This piece carries a toy puppy's head on its trunk, lets it nod to three held positions (level, 12° each way) and works its switch. Distances are from the tilt axis, at mid-width. The head's 4.8 mm bearings lie 11.75 to 13.05 mm out each side. In front, at 15 mm radius, a 10 mm wide leaf spring presses backward with 3 to 7 N. The switch's lever, 2.0 mm high, is 9.6 mm behind and 3.0 mm above, moving 2.0 mm a step. The foot enters an upright 21.5 mm collar bore 2.3 mm behind and rests 20.6 mm below on a face falling 11° forward. Three 2 mm screws rise round its axis at 5.8 mm radius (70°, 230°, 330° from left toward back); their 6 mm wells stand up inside the foot, with seats 16.7 mm below. Four wires pass inside, with 4.5 × 5.8 mm plugs. The head's stops strike the neck's front and back about 12 mm below, and deliver 2.1 N m. Yearly need: 200,000.

One ABS moulding does all of it. The tool's halves part between the trunnions, and a single slide from below forms the hollow tube, 21.2 mm across with 1.6 mm walls. The screw bosses stand inside, and a 5.0 × 6.3 mm window in the dome passes the plugs.

A tower 3 mm thick rises on the centre plane. Its front edge has three notches with 38° flanks, 1.3 mm deep. They meet in points, so the head cannot rest between positions. The rim there widens to 5.6 mm to spread the spring's push. At the back, a fork moves the lever: 9.6 × sin 12° is the 2.0 mm step. Its slot is 2.4 mm high at one place only and flares in front of and behind it, so the lever can lean as the head tilts.

The trunnions are 4.6 mm across. Webs below them and tapered gussets to the front carry a hard push against the stops.

CAD program (build123d, mm):

```python
"""Neck. The puppy looks along -y, its left is +x, and z points up; the tilt axis lies at y = -2, z = 78."""

import math
from build123d import *

WALL = 1.6
DRAFT = 0.8
PILOT = 1.6
BOSS = 4.0
NECK_Y, NECK_D, NECK_TOP, NECK_DOME = 0.3, 21.2, 70.5, 2.5
SEAT_Z = 56.4
SEAT_TILT = 11
COLLAR_FLANGE = 1.0
NECK_SCREW_R = 5.8
NECK_SCREW_Z = 61.3
NECK_SCREW_TURNS, WIRE_WINDOW = (330, 70, 230), (-4.15, 3.15, 5.0, 6.3)  # window: x, y, width, length; it passes the finished plugs
SEAM_Y = -2.0
PIVOT_Z, TILT, TRUNNION = 78.0, 12, 4.6
CHEEK_X, CHEEK_T, TOWER_T, GUSSET, FORK_H, FORK_PLAY = 11.6, 1.6, 3.0, 9.0, (2.9, 4.8), 0.2  # fork: half height at its tips and its root
DETENT_R, DETENT_W, NOTCH_FLANK = 15.0, 5.6, 40
SWITCH_Z = 81.0
SWITCH_LEVER = (2.0, 1.5, 4.0)
SWITCH_TRAVEL = 2.0
FORK_Y = SEAM_Y + SWITCH_TRAVEL / math.sin(math.radians(TILT))
UP, DOWN = (Align.CENTER, Align.CENTER, Align.MIN), (Align.CENTER, Align.CENTER, Align.MAX)


def sin(degrees):
    return math.sin(math.radians(degrees))


def cos(degrees):
    return math.cos(math.radians(degrees))


def tan(degrees):
    return math.tan(math.radians(degrees))


def at_x(x):
    return Plane.YZ.offset(x)


def at_z(z):
    return Plane.XY.offset(z)


def leaning(y, z, lean):
    """A plane across the puppy whose normal leans back from upright."""
    return Plane((0, y, z), x_dir=(1, 0, 0), z_dir=(0, sin(lean), cos(lean)))


def closed(half):
    """The whole of an outline that is given for x >= 0."""
    return [*half, *((-x, y) for x, y in reversed(half) if x)]


NOTCH_DEPTH = DETENT_R * sin(TILT / 2) * tan(NOTCH_FLANK)
NECK_SCREWS = [(NECK_SCREW_R * cos(turn), NECK_Y + NECK_SCREW_R * sin(turn)) for turn in NECK_SCREW_TURNS]
SEAT = leaning(NECK_Y, SEAT_Z, -SEAT_TILT)


def boss(plane, d, length, *spots, draft=DRAFT, mode=Mode.ADD):
    """Round bosses or holes, d across on the plane and wider by their draft away from it; a negative length runs against its normal."""
    ends = (d / 2, d / 2 + abs(length) * tan(draft))
    with Locations(plane), Locations(*spots or [(0, 0)]):
        if draft:
            Cone(*(ends if length > 0 else ends[::-1]), abs(length), align=UP if length > 0 else DOWN, mode=mode)
        else:
            Cylinder(d / 2, abs(length), align=UP if length > 0 else DOWN, mode=mode)


def rib(plane, w, h, length, *spots, draft=DRAFT, mode=Mode.ADD):
    """The same for ribs and pockets, w by h."""
    for spot in spots or [(0, 0)]:
        ends = []
        for far, grow in ((0, 0), (length, abs(length) * tan(draft))):
            corners = [(spot[0] + i * (w / 2 + grow), spot[1] + j * (h / 2 + grow), far) for i, j in ((-1, -1), (1, -1), (1, 1), (-1, 1))]
            ends.append([plane.from_local_coords(corner) for corner in corners])
        sides = [[ends[0][k - 1], ends[0][k], ends[1][k], ends[1][k - 1]] for k in range(4)]
        with Locations(Location()):
            add(Solid(Shell([Face(Wire.make_polygon(face)) for face in ends + sides])).fix(), mode=mode)


def wire_window(z, longer=0.0):
    x, y, width, length = WIRE_WINDOW
    with BuildSketch(at_z(z)) as window, Locations((x, y + longer / 2)):
        RectangleRounded(width, length + longer, 0.8)
    return window.sketch


def neck_room():
    with BuildPart() as room:
        with BuildSketch(Plane.XZ.offset(-NECK_Y)):
            with BuildLine():
                inner, top = NECK_D / 2 - WALL, NECK_TOP + NECK_DOME - WALL
                Polyline((0, top), (0, SEAT_Z - 6), (inner + 0.1, SEAT_Z - 6), (inner - 0.12, NECK_TOP - 1))
                TangentArc((0, top), (inner - 0.12, NECK_TOP - 1), tangent=(1, 0))
            make_face()
        revolve(axis=Axis((0, NECK_Y, 0), (0, 0, 1)))
        boss(at_z(NECK_SCREW_Z), BOSS, 12, *NECK_SCREWS, mode=Mode.SUBTRACT)
        boss(at_z(NECK_SCREW_Z), PILOT + 0.08, 8.5, *NECK_SCREWS, draft=-DRAFT)
        extrude(wire_window(NECK_TOP - 3), 7)
    return room.part


def quadrant(radius, turn):
    return SEAM_Y - radius * cos(turn), PIVOT_Z + radius * sin(turn)


tip, root = FORK_H
notches = [quadrant(DETENT_R - NOTCH_DEPTH * (k % 2 == 0), k * TILT / 2) for k in range(-3, 4)]  # pointed, so that the head cannot rest between them
with BuildPart() as neck:
    with BuildSketch(Plane.XZ.offset(-NECK_Y)):
        with BuildLine():
            Polyline((0, NECK_TOP + NECK_DOME), (0, SEAT_Z - 4), (NECK_D / 2, SEAT_Z - 4), (NECK_D / 2, NECK_TOP))
            TangentArc((0, NECK_TOP + NECK_DOME), (NECK_D / 2, NECK_TOP), tangent=(1, 0))
        make_face()
    revolve(axis=Axis((0, NECK_Y, 0), (0, 0, 1)))
    split(bisect_by=SEAT.offset(COLLAR_FLANGE))
    with BuildSketch(at_x(0)) as tower:  # the tower: detent quadrant in front, switch fork behind
        with BuildLine():
            Polyline(*notches, (FORK_Y - 10, SWITCH_Z + root), (FORK_Y - 4, SWITCH_Z + root), (FORK_Y + 0.3, SWITCH_Z + tip), (FORK_Y + 0.3, SWITCH_Z - tip),
                     (FORK_Y - 1.5, NECK_TOP + 3.5), (FORK_Y - 1.5, NECK_TOP), (NECK_Y - NECK_D / 2 + 1, NECK_TOP), close=True)
        make_face()
        half = SWITCH_LEVER[0] / 2 + FORK_PLAY  # the fork pushes the lever at one place and lets it lean; the switch's own detent ends the step
        Polygon(*[(FORK_Y + y, SWITCH_Z + z) for z, y in closed([(half + 0.3, 0.6), (half, 0), (half + 0.9, -3.9)])], align=None, mode=Mode.SUBTRACT)
        fillet(tower.vertices().filter_by(lambda v: abs(v.X - FORK_Y + 3.9) < 0.01), 0.8)
    extrude(amount=TOWER_T / 2, both=True)
    with BuildSketch(at_x(0)):  # a wide rim spreads the leaf's push over the crests
        Polygon(*notches, *(quadrant(DETENT_R - NOTCH_DEPTH - WALL, k * TILT) for k in (1.5, 0, -1.5)), align=None)
    extrude(amount=DETENT_W / 2, both=True)
    for side in (1, -1):  # trunnions on a web
        boss(at_x(side * (CHEEK_X + CHEEK_T + 0.6)), TRUNNION, -side * (CHEEK_X + CHEEK_T + 0.6), (SEAM_Y, PIVOT_Z), draft=0.5)
        rib(at_x(side * (NECK_D / 2 - 1)), WALL, PIVOT_Z - NECK_TOP + 1, -side * (NECK_D / 2 - 1), (SEAM_Y, (PIVOT_Z + NECK_TOP - 1) / 2))
        rib(at_x(side * (CHEEK_X - 0.15)), WALL, 2.6, -side * 3, (SEAM_Y, PIVOT_Z - TRUNNION / 2 - 0.5), draft=0)
        for x, reach, thick in ((TOWER_T / 2 - 0.1, GUSSET, WALL + 0.2), (CHEEK_X - 0.3, TRUNNION / 2 + 0.6, WALL)):  # carries a push against the stops
            with BuildSketch(at_x(side * x)), Locations((SEAM_Y - reach / 2, PIVOT_Z)):
                Rectangle(reach, thick)
        loft(ruled=True)
    add(neck_room(), mode=Mode.SUBTRACT)

result = neck.part
```
